The large side covers of our truck are screwed only along their edges, and in the middle they could sag or shift. Two steel pegs on the inside of each are to slide into the chassis as the cover is pushed on. You design the holder that joins one peg to the cover.

The cover is flat there, 4 mm ABS. From its inner face it is 58 mm to a steel side plate, 12.7 mm thick, with an 8.5 mm hole. The peg is a plain dowel, 8 mm by 70, square to the cover, and should pass right through the plate. Count on 100 N at the plate, up or down, when someone knocks the cover. The painted outside must stay unbroken.

Two covers with two pegs each make 1,200 holders a year.

With nothing allowed through the cover, the holder is glued on, and ABS suits both the cover and the adhesive. It is sawn from bar and has a single 8.1 mm hole, which leaves a thin film of glue round the peg.

The knock acts about 65 mm from the cover and so tries to peel the block off: 100 N × 65 mm = 6.5 N·m. The block therefore stands 40 mm high in the direction of the force and only 20 mm wide. At the edge of the bond that gives 6,500 / (20 × 40² / 6) = 1.2 MPa.

It is 25 mm deep. With the peg's end set 4 mm from the cover, 21 mm of it is held, over two and a half diameters. The other end then passes the far face of the plate by about 3 mm. The free 33 mm between block and plate help to guide the peg into its hole.

The part in FreeCAD (millimetres):

```python
"""Peg block."""

import FreeCAD as App
import Part
from FreeCAD import Vector

SHELL_BLOCK = (25, 20, 40)


def make_peg_block():
    long, w, h = SHELL_BLOCK
    block = Part.makeBox(w, h, long, Vector(-w / 2, -h / 2, 0))
    bore = Part.makeCylinder(8.1 / 2, long)
    return block.cut(bore)


result = make_peg_block()
Part.show(result)
```
